- Lies between a force-sensing film and the inside of a shoe, in the foot of a walking exoskeleton. It shields the film from grit and rubbing, and keeps the foot plate above from creeping.
- The film's outline, from a point under the ankle: a straight outer edge 26 mm out, from 28 mm behind to 118 mm ahead; a heel arc of 27 mm radius; a ball arc of 32 mm radius; a straight inner edge between the arcs.
- The film is 0.5 mm thick and glued to this part. It must still feel where the foot presses.
- Load: 1,050 N, and 2.5 times that in a stumble.
- Sweat and damp. Every millimetre lifts the foot in the shoe.
- 200 a year, for left and right feet.

The film needs cover over its whole area, so this sheet takes the same outline, 205 mm long and 64 mm across the ball.

Rubber grips the shoe's lining and stands damp. Spread over about 11,400 mm², 1,050 N is only 0.09 MPa, and the stumble 0.23 MPa. Strength therefore doesn't set the thickness. I choose 1.5 mm: it gives over small grit, yet lifts the foot little and doesn't spread the pressure far between the sensors.

It is cut flat by laser and has no holes or bends. Both faces are alike, so the left foot uses the same piece turned over.

The model, in CadQuery:

```python
"""Sole."""

import cadquery as cq

FOOT_HEEL = (-28, 27)
FOOT_BALL = (118, 32)
FOOT_SIDE = 26
SOLE_THICK = 1.5

(heel, r0), (ball, r1) = FOOT_HEEL, FOOT_BALL

result = (
    cq.Workplane("XY")
    .moveTo(heel, 2 * r0 - FOOT_SIDE)
    .threePointArc((heel - r0, r0 - FOOT_SIDE), (heel, -FOOT_SIDE))
    .lineTo(ball, -FOOT_SIDE)
    .threePointArc((ball + r1, r1 - FOOT_SIDE), (ball, 2 * r1 - FOOT_SIDE))
    .close()
    .extrude(SOLE_THICK)
)
```
